Two 2 W LEDs sit side by side, 42 mm apart, in each headlamp of a sewer robot. Design the sealed housing behind the glass. It drops into an opening in a plastic body, a slot with round ends 36.4 mm wide on 42 mm centres and 23 mm deep from the body's face; behind that there is space for leads. A flat metal bezel lies on the face and holds the glasses in. It has two screw holes for you on the centre line, 15 mm above and below the middle. The bought parts for each lamp are a glass 32 × 2 mm, an O-ring 27 × 1.5, a reflector 26 mm across and 11 mm tall, an LED plate 24 mm across and 1.6 thick, notched for its lead from 6 mm off its centre to the rim, and an M10 × 1 cable gland. Water stands up to 2 m over it. The plastic body takes away little heat. 300 a year.

The body is plastic, so the 4 W must spread through the housing into the metal bezel and the water. I mill it from 6061, in two set-ups.

Its outline follows the opening with 0.2 mm all round and is 22 mm deep. Each lamp is one stepped bore: 32.2 mm for the glass, 30.2 for the O-ring, 26.2 for reflector and LED, down to 15 mm. The O-ring lies in a gap of 1.2 mm behind the glass, so its 1.5 mm cord is squeezed by a fifth. It presses the glass forward against the bezel, and the glass seat is 2.2 mm deep, so the glass stays 0.2 mm clear of the metal behind it.

The back wall is 7 mm thick, enough for the gland's full thread. The glands sit 8 mm inboard of the lamps' axes, so each lead comes up through the notch in its LED plate. Two M2.5 threads between the lamps take the bezel's screws.

The model, in build123d:

```python
"""Headlamp housing. z = 0 on the body's face, +z out of it toward the water; above, on the robot, is +y."""

from build123d import *

LAMP_PITCH = 42
LAMP_DEPTH = 22
GLASS_D = 32
REFLECTOR_D = 26
LAMP_ROOM = 15
LAMP_RING_DEPTH = 3.2
GLASS_SEAT = 2.2  # the O-ring presses each glass against its bezel, clear of the metal behind
LAMP_LEAD = 8  # a headlamp's lead comes in so far off the axis
PITCH = {2: 0.4, 2.5: 0.45, 3: 0.5, 4: 0.7, 5: 0.8, 6: 1, 8: 1, 10: 1, 12: 1, 16: 1}
UP = (0, 0, 1)
HANGS = (Align.CENTER, Align.CENTER, Align.MAX)
SIDES = (1, -1)


def pairs(points):
    return [(s * x, y) for x, y in points for s in SIDES]


def at_z(points, z):
    return [(x, y, z) for x, y in points]


def facing(points, out):
    """Places at these points, with z along out."""
    return [Plane(p, z_dir=out).location for p in points]


LAMP_GLANDS = pairs([(LAMP_PITCH / 2 - LAMP_LEAD, 0)])
LAMPS = pairs([(LAMP_PITCH / 2, 0)])
LAMP_MID_SCREWS = [(0, 15), (0, -15)]


def drill(points, out, d, depth):
    with Locations(*facing(points, out)):
        Cylinder(d / 2, depth, align=HANGS, mode=Mode.SUBTRACT)


def tap(points, out, d, depth):
    """A blind thread, with the tapping drill's hole running on under it."""
    drill(points, out, d, depth)
    drill(points, out, d - PITCH[d], depth + 1.5 * PITCH[d] + 0.1)


with BuildPart() as part:
    with BuildSketch():
        SlotCenterToCenter(LAMP_PITCH, 36)
    extrude(amount=-LAMP_DEPTH)
    drill(at_z(LAMPS, 0), UP, GLASS_D + 0.2, GLASS_SEAT)
    drill(at_z(LAMPS, 0), UP, 30.2, LAMP_RING_DEPTH)
    drill(at_z(LAMPS, 0), UP, REFLECTOR_D + 0.2, LAMP_ROOM)
    drill(at_z(LAMP_GLANDS, -LAMP_ROOM), UP, 10, LAMP_DEPTH - LAMP_ROOM)
    tap(at_z(LAMP_MID_SCREWS, 0), UP, 2.5, 8)

result = part.part
```
